Three of these store energy on the 400 V DC link of a 2 kW converter fed from 50 Hz mains, and share its ripple: at most 20 V peak to peak in all, and 1.6 A in each. They stand on a 1.6 mm circuit board and are wave soldered. The nearest two of the three stand 30.7 mm apart, centre to centre. The earthed cover lies 33.3 mm above the board, and a can that counts as live must stay 2.5 mm from it. Warm air from power semiconductors blows past. The yearly need is 90,000.

This is a catalogue part, so the work is in choosing its size. An aluminium electrolytic of 330 µF makes 990 µF for three. The link's ripple is then 2,000/(314 × 0.00099 × 400) = 16 V, within the 20 V allowed; 220 µF cans would give 24 V.

The rating is 450 V, which leaves 50 V over the link, and 1.8 A of ripple against the 1.6 A asked. The 105 °C grade suits the warm air.

The can is nominally 30 mm in diameter and 30 mm high. At that size it leaves 0.7 mm to the next can and 3.3 mm to the cover. But snap-in cans are commonly sold with up to 1 mm more in diameter and 2 mm more in height. Two such cans would overlap by 0.3 mm, and 1.3 mm would be left to the cover, 1.2 mm short of the 2.5 mm required. The board's designer is therefore asked to move the cans' places to at least 31.5 mm apart, which leaves 0.5 mm between the widest two. This takes moves of about 1 mm, and the widest can must also stay 2.5 mm from the earthed wall and screws beside it. The order limits the height to 30 mm, sleeve included; this is tighter than the catalogue, so the maker has to agree to it first. That limit keeps the 2.5 mm, and leaves 3.05 mm under the cover's 0.25 mm liner, where a can of this diameter needs 3 mm for the vent in its top to open. Two snap-in terminals, 10 mm apart, hold it upright for soldering. They are the short kind, about 4 mm long, and are cropped 1.5 mm under the board after soldering.

The model, in CadQuery:

```python
"""Bulk capacitor."""

import cadquery as cq

BOARD_T = 1.6
LEAD_X = -4.8
CHOKE_PINS = [(-7.5, 6.5), (-7.5, -6.5), (7.5, -6.5), (7.5, 6.5)]
PINS = {  # hole, and the pins in the order of their numbers
    "TO-247-3": (1.6, [(LEAD_X, 5.45), (LEAD_X, 0), (LEAD_X, -5.45)]),
    "TO-247-2": (1.6, [(LEAD_X, 5.45), (LEAD_X, -5.45)]),
    "GBJ": (1.6, [(LEAD_X, y) for y in (12.5, 2.5, -5, -12.5)]),
    "boost choke": (1.6, [(6.5, 0), (-6.5, 0)]),
    "mains choke": (1.6, CHOKE_PINS),
    "output choke": (2, CHOKE_PINS),
    "resonant inductor": (2, [(4, -7), (4, 7)]),
    "transformer": (2.4, [(9, -17), (-9, -17), (-10, 17), (0, 17), (10, 17)]),
    "snap-in": (2, [(0, 5), (0, -5)]),
    "PH-4": (0.8, [(x, 0) for x in (-3, -1, 1, 3)]),
}


def leads(package, height=0.5):
    hole, pins = PINS[package]
    return (
        cq.Workplane("XY", origin=(0, 0, -BOARD_T - 1.5))
        .pushPoints(pins)
        .circle(hole / 2 - 0.12)
        .extrude(BOARD_T + 1.5 + height)
    )


can = (
    cq.Workplane("XY")
    .circle(15)
    .extrude(30)  # the most that the order allows, sleeve included
    .edges("%CIRCLE")
    .fillet(1)
    .union(leads("snap-in"))
)

result = can
```
